This is the fixed core of an outer-rotor motor on a spraying drone: it holds the stator and both shaft bearings. Heights are from its mounting face, z = 0.

- Mounting plate: flat, with four 3.4 mm holes on a 32 mm circle, and a rim that retains the lower bearing.
- Bearings: two, 8 × 16 × 5, outer rings pressed in. The upper one's top is at 28; the lower one starts at 0.2. A loose 15.9 mm sleeve lies between them.
- Stator: bore 20.04, bonded on, from 9.5 to 29.5. Its coils start at 7 and reach from radius 13.2 to 21.
- Turning bell: a ring of 49.6 mm bore starts at 7. The cap's 10.4 mm boss comes down to the upper bearing; the rest of the cap stays above 33.

Thrust of 60 N pushes both bearings upward, and torque peaks at 1.5 N m. Three 3.4 mm wires leave near the bottom, and cooling air must get in there. 800 a year, in wet chemical mist.

Both bearing seats must be in line, so one straight bore holds them, finished in a single pass. That makes this a turned piece in aluminium, with the notches and screw holes milled afterwards, then anodised with the bore plugged. A 10 µm film would grow some 5 µm on each side and close the bore from 15.986 to 15.976 mm, just under N7's lower limit of 15.977.

- **Bore:** 15.986 mm, the middle of N7, up to z = 28. There a 1 mm lip with a 13.5 mm hole stops the upper bearing and clears the 10.4 mm boss. In shear the lip sees 60 / (π × 16 × 1) = 1.2 MPa.
- **Stator seat:** a 20 mm tube with a 2 mm wall. A 23 mm shoulder at 9.5 sets the stator's height and stays inside the coils. The bond carries 1,500 / (2π × 10² × 19) = 0.13 MPa.
- **Flange:** 48 mm across and 5 mm thick, which leaves 2 mm below the coils and the turning ring.
- **Notches:** four, 11 mm wide, cut in to radius 14 for air and wires. The four M3 threads lie between them.

The model, in FreeCAD:

```python
"""Motor base."""

import math

import FreeCAD as App
import Part
from FreeCAD import Vector

MOTOR_SCREW_R = 16
BASE_D, BASE_T, BASE_SHOULDER_D, BASE_TUBE_D, BASE_H = 48, 5, 23, 20, 29
BASE_NOTCH_R, BASE_NOTCH_W = 14, 11
BEARING_D = 16
SEAT_D = BEARING_D - 0.014  # the base's bore for the outer rings, at the middle of 16 N7
BEARING_TOP, LIP_D = 28, 13.5
STATOR_Z = 9.5


def half_section(points):
    """The face that a turned piece is revolved from: (radius, height) round its outline."""
    corners = [Vector(r, 0, z) for r, z in points]
    return Part.Face(Part.makePolygon(corners + corners[:1]))


BASE_OUTLINE = [(BASE_TUBE_D / 2 - 0.5, BASE_H), (BASE_TUBE_D / 2, BASE_H - 0.5), (BASE_TUBE_D / 2, STATOR_Z), (BASE_SHOULDER_D / 2, STATOR_Z),
                (BASE_SHOULDER_D / 2, BASE_T), (BASE_D / 2 - 0.5, BASE_T), (BASE_D / 2, BASE_T - 0.5), (BASE_D / 2, 0)]
BASE_BORE = [(SEAT_D / 2 + 0.4, 0), (SEAT_D / 2, 0.4), (SEAT_D / 2, BEARING_TOP), (LIP_D / 2, BEARING_TOP), (LIP_D / 2, BASE_H)]

base = half_section(BASE_OUTLINE + BASE_BORE).revolve(Vector(0, 0, 0), Vector(0, 0, 1), 360)

# cooling air, and the lead
r = BASE_NOTCH_W / 2
x0, x1 = BASE_NOTCH_R + r, BASE_NOTCH_R + BASE_D / 2
notch_wire = Part.Wire([
    Part.Arc(Vector(x0, r, 0), Vector(BASE_NOTCH_R, 0, 0), Vector(x0, -r, 0)).toShape(),
    Part.LineSegment(Vector(x0, -r, 0), Vector(x1, -r, 0)).toShape(),
    Part.LineSegment(Vector(x1, -r, 0), Vector(x1, r, 0)).toShape(),
    Part.LineSegment(Vector(x1, r, 0), Vector(x0, r, 0)).toShape(),
])
notch = Part.Face(notch_wire).extrude(Vector(0, 0, BASE_T))
for i in range(4):
    base = base.cut(notch.rotated(Vector(0, 0, 0), Vector(0, 0, 1), 90 * i))

for i in range(4):
    a = math.radians(45 + 90 * i)
    base = base.cut(Part.makeCylinder(1.5, BASE_T + 2, Vector(MOTOR_SCREW_R * math.cos(a), MOTOR_SCREW_R * math.sin(a), -1)))

result = base
Part.show(result)
```
